- Bottom of a furnace's welded base: it holds the electrics and lets in their cooling air. The bench is 11.5 mm below.
- Datum: mid-length and the furnace axis; positions are right/back, in mm.
- End walls: 937 apart inside. Front and rear walls: outer faces at −175 and 205, of 1.52 sheet bent at 1.52 inside radius, each with a 45 flange under the floor.
- Foot screws M4: ±460, at −145 and 175, into tapped plates on top.
- Power chassis, about 3 kg: M4 screws from above at 20, 195, 280 and 365, all 38 back. Its foot covers 25 to 60 back.
- Heat sink on the chassis, shedding 30 W: centred at 102, 140 wide, fins from 18.5 back.
- Controller: centred at −172, rear end at −93.
- Filter board: four 4.2 standoffs on 110 × 70, centred at −240/40.
- A 12 mm test finger must not enter.
- Indoors; 60 a year.

The walls already have flanges, so the floor can be a flat laser-cut sheet with no folds. It is 1.52 mm DC01, welded in and powder-coated with the base. Its long edges stop 4 mm inside the walls' outer faces. The bends need at most 3 mm of that, so the sheet lies flat on the flanges.

The chassis bends it most. Over the 290 mm between flanges, 30 N gives 2.2 N·m. Between the slots 333 mm of sheet is left under the chassis, so the stress is about 17 MPa.

Air enters through two fields of 13 slots, one at the heat sink and one under the controller. Each slot is 40 × 4 mm, too narrow for the finger. The field at the heat sink ends 2 mm short of the chassis foot, which would otherwise cover it.

M4 threads would get only two turns in this sheet. The chassis holes are therefore 5.4 mm, for pressed-in nuts.

CAD program (build123d, mm):

```python
"""Floor."""

from build123d import *

LENGTH = 940  # of base, shell and guard alike
BASE_T = 1.52  # also the inside radius of its bends
INNER_LENGTH = LENGTH - 2 * BASE_T
TOE_Y, BACK_Y = -175, 205
FOOT_X, FOOT_INSET = 460, 30
FEET = [(x, y) for x in (-FOOT_X, FOOT_X) for y in (TOE_Y + FOOT_INSET, BACK_Y - FOOT_INSET)]
FLOOR_INSET = 4  # clear of the folds
VENT_L, VENT_W, VENT_PITCH = 40, 4, 10
INLET_SLOTS, SINK_INLET_Y, CONTROLLER_INLET_Y = 13, 3, -100  # in the floor
CONTROLLER_AT = (-172, 78)
CHASSIS_SCREWS = [(x, 38) for x in (20, 195, 280, 365)]
SINK_X = 102
BOARD_X = -240
BOARD_Y = 40
BOARD_W = 120
BOARD_H = 80
BOARD_EDGE = 5
STANDOFF_D = 4.2
BOARD_SCREWS = [(u * (BOARD_W / 2 - BOARD_EDGE), v * (BOARD_H / 2 - BOARD_EDGE)) for u in (-1, 1) for v in (-1, 1)]
M3, M4, M6 = 3, 4, 6
CLEAR = {M3: 3.4, M4: 4.5, M6: 6.6}
CLINCH = {M4: (5.4, 7.9, 2), M6: (8.7, 11, 4)}  # hole, body, height

with BuildPart() as part:
    with BuildSketch():
        with Locations((0, (TOE_Y + BACK_Y) / 2)):
            Rectangle(INNER_LENGTH, BACK_Y - TOE_Y - 2 * FLOOR_INSET)
        with Locations(*FEET):
            Circle(CLEAR[M6] / 2, mode=Mode.SUBTRACT)
        with Locations(*CHASSIS_SCREWS):
            Circle(CLINCH[M4][0] / 2, mode=Mode.SUBTRACT)
        with Locations((BOARD_X, BOARD_Y)), Locations(*BOARD_SCREWS):
            Circle(STANDOFF_D / 2, mode=Mode.SUBTRACT)
        # Air comes in along the front of the heat sink and under the controller
        with Locations((SINK_X, SINK_INLET_Y), (CONTROLLER_AT[0], CONTROLLER_INLET_Y)):
            with GridLocations(VENT_PITCH, 0, INLET_SLOTS, 1):
                SlotOverall(VENT_L, VENT_W, rotation=90, mode=Mode.SUBTRACT)
    extrude(amount=BASE_T)

result = part.part
```
